Needed 400 times a year, this part joins the stem tube of a manual vacuum valve to the housing of its hand drive, in room air and through 150 °C bakes. Taking the housing's end face as datum, the housing is 64 mm across, with a 42 mm bore and four M6 threads on a 52 mm circle for screws with 10 mm heads, and the outer ring of a 42 mm ball bearing must be stopped 1.5 mm inside that bore; the tube, 38 mm outside and 35 mm inside, ends 1 mm behind the datum. A 34.92 mm bush passes through, and its two opposite tabs, 9.96 mm wide, 1.4 mm thick and 41.5 mm across, lie on the datum plane in line with two of the screws and must be kept from turning against 5 N·m, while the drive can pull the housing off the tube with 3.8 kN.

Three parts have to line up here: tube, housing and bearing. I turn the flange from 304, which welds to the tube, and leave 0.3 mm on the register and on the face that meets the housing. The weld pulls so thin a plate, so I finish both true to the tube's bore after welding, then drill and notch.

The plate is 64 mm across and 3 mm thick. The pull acts on the screws, 26 − 19 = 7 mm outside the tube, and bends it at 3,800 × 7 / (π × 38) / (3² / 6) = 149 MPa on average. Near the four screws it will be higher, so this is the place to watch in a stop test.

A 41.96 mm register stands 1.5 mm into the housing. It centres the bore with 0.04 mm of play, and its end stops the bearing. Two 10 mm notches across it hold the bush's tabs; 5 N·m loads each with about 5,000 / (2 × 19.6) = 128 N.

On the other side a 38.1 mm socket, 2 mm deep, centres the tube. The 37 mm hole lets the bush through. The 52 mm circle keeps the screw heads 2 mm off the tube.

The part in CadQuery (millimetres):

```python
"""Drive flange. z = 0 is its tube side; the datum, the housing's end face, lies at z = 3, and z runs into the housing."""

import cadquery as cq

EDGE, WELD_FIT = 0.5, 0.1
SCREW_CLEAR = 6.6
TUBE_D = 38
DRIVE_T = 3
DRIVE_D = 64
DRIVE_PCD = 52
DRIVE_SOCKET_H, REGISTER_H, SHOULDER_D = 2, 1.5, 37
BEARING_D = 42
RUN_FIT = 0.04
TAB_W = 10
PIN_EDGE = 0.3

flange = cq.Workplane("XY").circle(DRIVE_D / 2).extrude(DRIVE_T).faces("<Z").edges().chamfer(EDGE)

# centres the housing and holds the bearing in
flange = (
    flange.faces(">Z").workplane()
    .circle((BEARING_D - RUN_FIT) / 2).extrude(REGISTER_H)
    .faces(">Z").edges().chamfer(PIN_EDGE)
)

flange = flange.faces(">Z").workplane().hole(SHOULDER_D)
flange = flange.faces("<Z").workplane().circle((TUBE_D + WELD_FIT) / 2).cutBlind(-DRIVE_SOCKET_H)

# notches for the guide bush's tabs
notches = cq.Workplane("XY", origin=(0, 0, DRIVE_T)).box(TAB_W, DRIVE_D, REGISTER_H, centered=(True, True, False))
flange = flange.cut(notches)

flange = flange.faces("<Z").workplane().polarArray(DRIVE_PCD / 2, 0, 360, 4).hole(SCREW_CLEAR)

result = flange
```
